A 700 mm whip aerial stands on the thin plastic aft deck of a survey boat. When a branch catches its tip with 10 N, the deck takes 7 N m. Design the support under the deck.

Positions are in mm from the stern (x) and the centreline (y, port positive).

- The deck is 2.3 mm thick and falls aft by 6 degrees.
- The whip stands at (152, -192) on a hollow, formed pad. The pad's top is 34 mm across, about 7 mm above the deck, and leans 3 degrees forward. Its flanks spread downward.
- The whip's M16 stem reaches 21 mm below the pad's top and takes a 2.5 mm nut.
- A power plug with a 20 mm stem at (108, -190) and a switch with a 16 mm stem at (197, -195) pass through the same deck.
- A vent's nut reaches out to y = -169 at x = 174.
- It is bonded in place. 150 a year.

The pad's top and the deck lie 9 degrees apart, so the support has two faces at an angle and a tapered plug to fill the hollow. Sintered PA12 makes that in one piece without a tool.

A plate 130 x 43 x 3 mm lies under the deck and takes in all three stems. Under 7 N m fore and aft, a pair of forces 130 mm apart is 54 N each; across the 34 mm pad alone it would be 206 N. The plate's width keeps it clear of the vent's nut.

The plug is 14 mm high and widens from about 31 to 41 mm, with 0.15 mm for glue under the pad. Below its foot the whip's stem still stands out by 4.5 mm, enough for the nut.

The holes are 16.5 mm for whip and switch and 20.5 mm for the power plug.

CAD program (CadQuery, mm):

```python
"""Whip backing. Fills the whip's pad from below, and spreads its moment as far as the plug and the switch."""

import math
import cadquery as cq

DECK_WALL = 2.3
DECK = 240
EDGE_R = 7.5  # the least that the sheet is drawn over
AFT_BREAK = 320
AFT_SLOPE = 6
BOND = 0.15  # least glue line of the bonded pieces; the adhesive fills gaps and is run into a fillet
RAKE = 3  # mast and whip lean forward, to stand upright at survey trim
WHIP_AT, WHIP_PAD_D = (152, -192, 229), 34
PLUG_AT = (108, 190)
SWITCH_AT = (197, -195)
WHIP_BACKING, WHIP_PAD_H = (130, 43), 14  # one plate behind plug, whip and switch
PANEL_T = 3


def tan(degrees):
    return math.tan(math.radians(degrees))


def aft_place(x, y=0):
    """On the sloping aft deck."""
    return cq.Plane(
        origin=(x, y, DECK - (AFT_BREAK - x) * tan(AFT_SLOPE)),
        xDir=(1, 0, tan(AFT_SLOPE)),
        normal=(-tan(AFT_SLOPE), 0, 1),
    )


def along_deck(x, y):
    """A point of the deck as seen from the whip, measured along the slope."""
    return (x - WHIP_AT[0]) / math.cos(math.radians(AFT_SLOPE)), y - WHIP_AT[1]


def raked(body):
    return body.rotate((0, 0, 0), (0, 1, 0), RAKE).translate(WHIP_AT)


def whip_pad(depth):
    top_r = WHIP_PAD_D / 2 - depth * tan(35)
    foot_r = top_r + WHIP_PAD_H * tan(20)
    pad = (
        cq.Workplane("XZ")
        .polyline([(0, -depth - WHIP_PAD_H), (foot_r, -depth - WHIP_PAD_H), (top_r, -depth), (0, -depth)])
        .close()
        .revolve(360, (0, 0), (0, 1))
        .faces(">Z")
        .edges()
        .fillet(EDGE_R - depth)
    )
    return raked(pad)


plate = (
    cq.Workplane(aft_place(*WHIP_AT[:2]))
    .workplane(offset=-DECK_WALL)
    .placeSketch(cq.Sketch().rect(*WHIP_BACKING).vertices().fillet(12))
    .extrude(-PANEL_T)
    .pushPoints([along_deck(*SWITCH_AT)])
    .hole(16.5)
    .pushPoints([along_deck(PLUG_AT[0], -PLUG_AT[1])])
    .hole(20.5)
)
whip_hole = raked(cq.Workplane("XY").circle(16.5 / 2).extrude(-2 * WHIP_PAD_H))

result = plate.union(whip_pad(DECK_WALL + BOND)).cut(whip_hole)
```
